A 19 kg battery in a plastic case, 200 wide and 380 long, is pushed by hand into a bay and must arrive in line with a plug at the far end. One runner on each side carries and guides it. Please design that runner so that a single part number fits both sides.

Measure x from the bay's centre, y from the plug end's stop, z from the bay floor. The battery's underside, whose edges are chamfered 3 mm, must lie at z 7. Its sides may have 1 mm of play each, and the plug floats 2 mm each way. The bay's wall is at x 112. The floor is 5 mm steel with M4 threads at x 89, y 71, 201 and 331, and ends at y 385. Shocks reach 3 g, or 280 N a side. It is dry, nobody will grease it, and 1,200 are needed a year.

Acetal slides dry against a plastic case, and an L-shaped section does both jobs: a 7 mm base carries the battery and a lip 10 mm higher guides it. I saw the runner to 364 mm from a profile 32 mm wide. It lies from x 78 to 110, with the lip's face at x 101, 1 mm from the battery.

A battery held at arm's length arrives low and askew. So the last 28 mm of the base is milled to a ramp of 13 degrees, which starts 0.5 mm above the floor. The lip begins behind it and flares by 14 degrees over 35 mm. The battery is lifted first and centred afterwards.

Both ends have these lead-ins, so the rail turned round fits the other side. That leaves 228 mm of straight lip, which ends 87 mm short of the stop. A battery askew in its play can thus stand 1 + 87 × 2 / 228 = 1.8 mm off centre at the plug, just within the plug's float of 2 mm. Its three M4 screws are countersunk flush with the sliding face. The load is trivial: 280 N over some 6,000 mm².

The model, in FreeCAD:

```python
"""Battery rail. Both ends lead in, so that it serves either side: a ramp lifts the battery off the floor, then the flared lip centres it.

The origin is on the underside, at the inner edge and halfway along: x 78, y 201, z 0 in the bay.
"""

import FreeCAD as App
import Part
from FreeCAD import Vector

BATTERY = (200, 380, 175)
RAIL_W, RAIL_H, RAIL_LIP, RAIL_L, RAIL_X, RAIL_SCREW_X, RAIL_SCREWS = 32, 7, 10, 364, 78, 11, (-130, 0, 130)
RAIL_RAMP, RAIL_LAND, RAIL_FLARE, RAIL_TOE = 28, 5, 35, 0.5  # lead-ins of 13 and 14 degrees
CLEAR = {3: 3.4, 4: 4.5, 5: 5.5, 6: 6.6, 8: 9, 10: 11}
SUNK = 2.24  # a countersunk head's diameter over its thread's
SIDES = (1, -1)


def outline(*corners):
    """A closed outline through (x, y, z)."""
    points = [Vector(*c) for c in corners]
    return Part.Face(Part.makePolygon(points + points[:1]))


RAIL_STEP = BATTERY[0] / 2 + 1 - RAIL_X


def rail_lead_ins(s):
    """At the end toward s: the flare as (x, y) and the ramp as (y, z), each from its inner end."""
    crest = RAIL_L / 2 - RAIL_RAMP
    tip = crest - RAIL_LAND
    return [(RAIL_STEP, s * (tip - RAIL_FLARE)), (RAIL_W, s * tip)], [(s * crest, RAIL_H), (s * RAIL_L / 2, RAIL_TOE)]


end = RAIL_L / 2
profile = [(0, 0), (RAIL_W, 0), (RAIL_W, RAIL_H + RAIL_LIP), (RAIL_STEP, RAIL_H + RAIL_LIP), (RAIL_STEP, RAIL_H), (0, RAIL_H)]
rail = outline(*[(x, -end, z) for x, z in profile]).extrude(Vector(0, RAIL_L, 0))

for s in SIDES:
    flare, ramp = rail_lead_ins(s)
    flare += [(RAIL_W, s * end), (RAIL_STEP, s * end)]
    ramp += [(s * end, RAIL_H)]
    rail = rail.cut(outline(*[(x, y, RAIL_H) for x, y in flare]).extrude(Vector(0, 0, RAIL_LIP)))
    rail = rail.cut(outline(*[(0, y, z) for y, z in ramp]).extrude(Vector(RAIL_W, 0, 0)))

hole_r, head_r = CLEAR[4] / 2, SUNK * 4 / 2
sink = head_r - hole_r  # 90 degree countersink
for y in RAIL_SCREWS:
    rail = rail.cut(Part.makeCylinder(hole_r, RAIL_H + 2, Vector(RAIL_SCREW_X, y, -1)))
    rail = rail.cut(Part.makeCone(hole_r, head_r, sink, Vector(RAIL_SCREW_X, y, RAIL_H - sink)))

result = rail.removeSplitter()
Part.show(result)
```
